Needed 100 times a year: a removable cover for the service opening in the deck of a small classroom robot, which must keep water spilt from a tray above away from the circuit board below. From the opening's centre, the hole is 186 × 114 with R12 corners and has a kerb round it, 2 wide and 1.3 high; M3 threads lie flush in the deck at x ±89, y ±66. Posts leave 212 mm clear along x, leads pass 20 mm below the deck, and the deck is a sintered part whose sizes stray by 0.3%.

Water is the main threat, so the cover reaches over the kerb. A groove in its underside takes the kerb, and a lip 2 deep inside it finds the opening. Both have 0.5 of play a side.

The threads are 222 apart on the diagonal, so they may stray by 0.66 in all. Screw holes of 4 mm allow for that. Countersinks keep the heads flush where the threads lie true; at the full stray, 0.33 at each screw, a head rides up the 45° side of its seat and stands about 0.3 proud, which does no harm here.

The plate is 202 × 155 × 4, which leaves 5 to the posts at each end. It is printed in PETG with its show face on the bed and the lip up. The 11 × 31 slot in the middle is a closed pocket, so nothing falls through. Its bottom is a keel with 45° sides, which prints without support and ends 14.5 below the deck, clear of the leads.

CAD program (FreeCAD, mm):

```python
"""Hatch."""

import FreeCAD as App
import Part
from FreeCAD import Vector

LEAD_IN = 0.5
M3_SINK = 6.8
RIB = 2
HATCH_L, HATCH_W, HATCH_T, HATCH_R = 202, 155, 4, 3
HATCH_SCREWS, HATCH_SLOT = (178, 132), (11, 31)
HATCH_SLOT_DEEP = 10  # the slot is shut below, so that nothing spilt or dropped reaches the board
OPENING = (186, 114)
OPENING_R = 12
HATCH_LIP = 2
HATCH_SKIN = 2.4
HATCH_PLAY, HATCH_HOLE = 0.5, 4  # a side at lip and kerb, and round the screws: room for the sintered tub's scatter


def corners(size, x=0, y=0):
    """The four corners of a rectangle about x, y."""
    return [(x + i * size[0] / 2, y + j * size[1] / 2) for i in (-1, 1) for j in (-1, 1)]


def rounded_box(length, width, height, radius, z):
    """A box about the z axis, standing on z, with its upright edges rounded."""
    box = Part.makeBox(length, width, height, Vector(-length / 2, -width / 2, z))
    upright = [e for e in box.Edges if e.BoundBox.ZLength > height / 2]
    return box.makeFillet(radius, upright)


def opening(inset, height, z):
    """The deck's opening, as a block standing on z."""
    return rounded_box(OPENING[0] - 2 * inset, OPENING[1] - 2 * inset, height, OPENING_R - inset, z)


hatch = rounded_box(HATCH_L, HATCH_W, HATCH_T, HATCH_R, 0)
lip = opening(HATCH_PLAY, HATCH_LIP, -HATCH_LIP)  # the lip finds the opening
lip = lip.makeChamfer(LEAD_IN, [e for e in lip.Edges if e.BoundBox.ZMax < -HATCH_LIP + 0.01])
hatch = hatch.fuse(lip).removeSplitter()

# hollow inside the lip, and a groove outside it for the kerb
depth = HATCH_T + HATCH_LIP
bottom = HATCH_T - HATCH_SKIN - depth
groove = opening(-RIB - HATCH_PLAY, depth, bottom).cut(opening(HATCH_PLAY, depth, bottom))
hollow = opening(HATCH_PLAY + HATCH_LIP, depth, bottom)
hatch = hatch.cut(groove).cut(hollow)

for wall in (HATCH_LIP, 0):  # the slot, a pocket with a keel
    half, deep = HATCH_SLOT[0] / 2 + wall, HATCH_T - HATCH_SLOT_DEEP - wall / 2
    reach = HATCH_SLOT[1] / 2 + wall
    points = [(-half, HATCH_T), (-half, deep), (0, deep - half), (half, deep), (half, HATCH_T), (-half, HATCH_T)]
    profile = Part.Face(Part.makePolygon([Vector(x, -reach, z) for x, z in points]))
    slot = profile.extrude(Vector(0, 2 * reach, 0))
    hatch = hatch.fuse(slot).removeSplitter() if wall else hatch.cut(slot)

sink = (M3_SINK - HATCH_HOLE) / 2  # 90 degree countersink
for x, y in corners(HATCH_SCREWS):
    hatch = hatch.cut(Part.makeCylinder(HATCH_HOLE / 2, HATCH_T + 2, Vector(x, y, -1)))
    hatch = hatch.cut(Part.makeCone(HATCH_HOLE / 2, M3_SINK / 2, sink, Vector(x, y, HATCH_T - sink)))

result = hatch.removeSplitter()
Part.show(result)
```
